A wire spool on a welding robot must not run on when the feed stops, so a spring presses a felt ring against the spool's hub. This part goes between spring and felt.

- Spindle: fixed, 50 mm across. The part must slide along it by 3 mm, because spools are 100 to 103 mm wide.
- Felt ring: 68 mm outside, 48 mm inside.
- Wave spring: 63 mm outside, 50.5 mm inside. It touches only at its crests, with 48 to 60 N in all.
- Grinding dust; no lubricant near the felt.
- Yearly need: 300.

Pressed directly, the wave spring would dent the soft felt at its crests and brake unevenly. A stiff washer spreads the force. I take 2 mm S235, laser-cut, deburred and zinc plated, since no oil may protect it here.

It is 68 mm across, like the felt, so nearly the whole ring is pressed. The bore is 50.5 mm, which leaves 0.25 mm all round on the spindle. That is loose enough to slide with some dust on it, and close enough to stay centred. The spring's 63 mm outside lies 2.5 mm inside the plate's edge.

At 60 N the mean pressure on the felt under the plate is 60 / (π/4 × (68² − 50.5²)) = 0.04 MPa.

CAD program (CadQuery, mm):

```python
"""Brake plate."""

import cadquery as cq

SPINDLE_D = 50
FELT = (68, 48, 8)
BRAKE_SHEET = 2

result = (
    cq.Workplane("XY")
    .circle(FELT[0] / 2)
    .circle((SPINDLE_D + 0.5) / 2)
    .extrude(BRAKE_SHEET)
)
```
